Under the nose of a floor toy sits a round turret with the two driven wheels. It swings about its upright axis when the toy is blocked. You're designing its lower half.

Heights are from the floor, the rest from the turret's axis. The upper half ends at 9 mm height with a radius of 17.6 mm. Two of its bosses, 4.4 mm across, stand 1 mm lower, 11.5 mm before and behind the axis. They are cored for tapping screws of 2.2 x 6.5 mm with 4.2 mm heads. The steel axle is 3 mm, at 9 mm height. Its wheels are 18 mm across and lie from 8.5 to 13 mm out on both sides. A gear of 12.3 mm diameter sits on the axle from 2.2 to 4.6 mm, with a moulding mark on its rim. Its hub, 5.4 mm across, reaches out to 6.65 mm. The turret turns in a round well of 19.2 mm radius.

The toy's weight presses the axle into the upper half; you keep it there when the toy is picked up. Hard indoor floors, 200,000 a year.

Little force reaches this cup, but the steel axle runs in it and it may brush the floor, so it is moulded in acetal, which slides without care. Walls are 1.3 mm.

It closes 1.3 mm above the floor. The gear sets that: its rim comes down to 9 − 6.15 = 2.85 mm, and the cup's inner face lies at 2.6 mm. A shallow pocket, 0.4 mm deep, gives the moulding mark room. The lower edge is chamfered by 0.9 mm so that it rides over small steps.

Two windows, 15 mm long, let the wheels through. Two ribs beside the gear carry half bearings of 3.2 mm, which close round the axle with the upper half.

The bosses at 11.5 mm have 1 mm deep sockets for those of the upper half, which centres the two. The screws go in from below with their heads sunk well above the floor. The outside leans 3° for the mould, and keeps 1.6 mm from the well.

CAD program (CadQuery, mm):

```python
"""Turret cover."""

from math import radians, tan
import cadquery as cq

WALL = 1.5
TAPER = 0.6  # the draft of ribs, bores and tall walls
AXLE_HOLE = 3.2
CLEAR = 2.5
COUNTERBORE = 5
BOSS = 4.4
SIDES = (1, -1)
MODULE = 0.5
MESH_PLAY = 0.05
PINION = 10
PINION_SHIFT = 0.3
WEB = 1.3
TURRET_R = 17.6
TURRET_LOW = 1.3
TURRET_SCREW_Y = 11.5
TYRE_D = 18
DRIVE_WHEEL_X = (8.5, 13)
AXLE_RIB = (6.8, 8.2)


def cone(centre, d, start, end, draft):
    height = abs(end - start)
    return cq.Workplane(
        obj=cq.Solid.makeCone(
            d / 2,
            d / 2 - height * tan(radians(draft)),
            height,
            cq.Vector(*centre, start),
            cq.Vector(0, 0, end - start),
        )
    )


PINION_REACH = MODULE * PINION / 2 + MODULE * PINION_SHIFT  # from a pinion's axis to its mate's pitch line
CROWN_REACH = PINION_REACH + MESH_PLAY

rim = TYRE_D / 2
reach = TYRE_D / 2 - 1.5
floor = TURRET_LOW + WEB

# A cup from its rim at the axle's height to its closed end, with windows for the wheels and half bearings.
cover = cone((0, 0), 2 * TURRET_R, rim, TURRET_LOW, 3).faces("<Z").edges().chamfer(0.9)

rib_x = sum(AXLE_RIB) / 2
ribs = (
    cq.Workplane("XY", origin=(0, 0, TURRET_LOW + 0.5))
    .pushPoints([(side * rib_x, 0) for side in SIDES])
    .rect(AXLE_RIB[1] - AXLE_RIB[0], 40)
    .extrude(rim - TURRET_LOW, taper=TAPER)
)
rooms = (
    cone((0, 0), 2 * (TURRET_R - WEB), rim, floor, 3)
    .cut(ribs)
    .edges("not >Z")
    .fillet(WEB / 2)
)
cover = cover.cut(rooms)

window = (DRIVE_WHEEL_X[0] - 0.2, DRIVE_WHEEL_X[1] + 0.6)
windows = (
    cq.Workplane("XY", origin=(0, 0, TURRET_LOW))
    .pushPoints([(side * sum(window) / 2, 0) for side in SIDES])
    .rect(window[1] - window[0], 2 * reach)
    .extrude(2 * WEB)
)
bearings = (
    cq.Workplane("YZ", origin=(0, 0, rim))
    .circle(AXLE_HOLE / 2)
    .extrude(DRIVE_WHEEL_X[0], both=True)
)
cover = cover.cut(windows).cut(bearings)

# clears the moulding mark on the gear's rim
cover = cover.cut(
    cq.Workplane("XY", origin=(CROWN_REACH + 1, 0, floor - 0.4)).rect(3.2, 6).extrude(0.4)
)

for side in SIDES:
    centre = (0, side * TURRET_SCREW_Y)
    cover = (
        cover.union(cone(centre, COUNTERBORE + 2.2, floor, rim, TAPER))
        .cut(cone(centre, COUNTERBORE, TURRET_LOW, rim - 1 - WALL, TAPER))
        .cut(cq.Workplane("XY", origin=(*centre, rim - 1)).circle((BOSS + 0.1) / 2).extrude(1))
        .cut(cq.Workplane("XY", origin=(*centre, TURRET_LOW)).circle(CLEAR / 2).extrude(rim - TURRET_LOW))
    )

result = cover
```
